Design the rigid tube that joins a thin metal bellows to an end flange in an ultra-high vacuum line. Each product uses two, so 1,200 a year.

- Datum: the flange end, z = 0, with z toward the bellows.
- Flange: a bore of 60.5 mm H8 from z = 0 to 4.5, then a flat face square to the axis. Beyond it the passage is 64 mm wide for 8 mm.
- Bellows: a straight collar 59 mm outside (-0.15), from z = 44.5 to 45.7, where the first fold starts. At z = 44.5 a flat rim 0.15 mm thick turns in to 57 mm (-0.15).
- A loose ring with a 67 mm opening, 17.5 mm thick, slides along the outside and must be able to rest there.
- Both joints must be leak-tight and can be reached only from inside.
- Loads: 1 bar from outside, 320 N along the axis.
- Bakes at 300 °C.

Two very different neighbours set the ends: a solid flange and a 0.15 mm rim. Both are welded from the bore, so I choose 316L. Bright drawn tube, 63.5 x 4.76 mm, needs no turning along its main outside, and leaves 1.75 mm all round inside the loose ring.

The flange end is a 60.45 mm spigot, 4.5 mm long, with a shoulder that squares it. Its wall is about 1.6 mm, so the weld needs little heat.

At the bellows end, a socket of 59.05 mm, 1.2 mm deep, takes the collar, and the rim lies flat on its floor. I bore the tube to 57.3 mm. The rim then stands 0.15 mm proud, and a laser beam can follow its edge all round. Socket and bore are turned in one chucking, because both locate that seam.

The lip outside is turned down to 60.5 mm for 3.7 mm, which leaves 1.6 mm of wall behind the seam.

CAD program (build123d, mm):

```python
"""Cuff."""

from build123d import *

LENGTH = 254  # face to face
EDGE = 0.3
HOLE_EDGE = 0.2
CORNER_R = 0.2  # turned inside corners
SEAT_DEPTH = 9.5  # from the end flange's outer face to the flat face that the cuff's shoulder meets
CUFF_D, BORE = 63.5, 57.3  # the bellows' rim stands proud of this bore all round, in sight of the welding beam
MOUTH_DEPTH = 5
PILOT_D, PILOT_L = 60.5, SEAT_DEPTH - MOUTH_DEPTH  # centres the cuff, whose shoulder squares it
SPIGOT_D = PILOT_D - 0.05
SHOULDER_R, END_R = 1, 1  # the cuff's rounded edges: toward the bellows, and in the mouth
BELLOWS_D, FOLDS, PITCH = 59, 31, 5
COLLAR_L = 1.2
LIP_D, LIP_L = 60.5, 3.7
SOCKET_D = BELLOWS_D + 0.05
BELLOWS_L = FOLDS * PITCH
END_L = (LENGTH - BELLOWS_L) / 2
CUFF_L = END_L + COLLAR_L - MOUTH_DEPTH


def corners(sketch, *places):
    return [sketch.vertices().sort_by_distance(place)[0] for place in places]


end, root, seat = (BORE / 2, 0), (SPIGOT_D / 2, PILOT_L), (CUFF_D / 2, PILOT_L)
shoulder, foot = (CUFF_D / 2, CUFF_L - LIP_L), (LIP_D / 2, CUFF_L - LIP_L)
lip = [(LIP_D / 2, CUFF_L), (SOCKET_D / 2, CUFF_L)]
floor = [(SOCKET_D / 2, CUFF_L - COLLAR_L), (BORE / 2, CUFF_L - COLLAR_L)]
with BuildPart() as cuff:
    with BuildSketch(Plane.XZ) as section:
        Polygon(end, (SPIGOT_D / 2, 0), root, seat, shoulder, foot, *lip, *floor, align=None)
        chamfer(corners(section, seat), EDGE)
        chamfer(corners(section, *lip), HOLE_EDGE)
        fillet(corners(section, shoulder), SHOULDER_R)
        fillet(corners(section, end), END_R)
        fillet(corners(section, root, foot), CORNER_R)
    revolve(axis=Axis.Z)

result = cuff.part
```
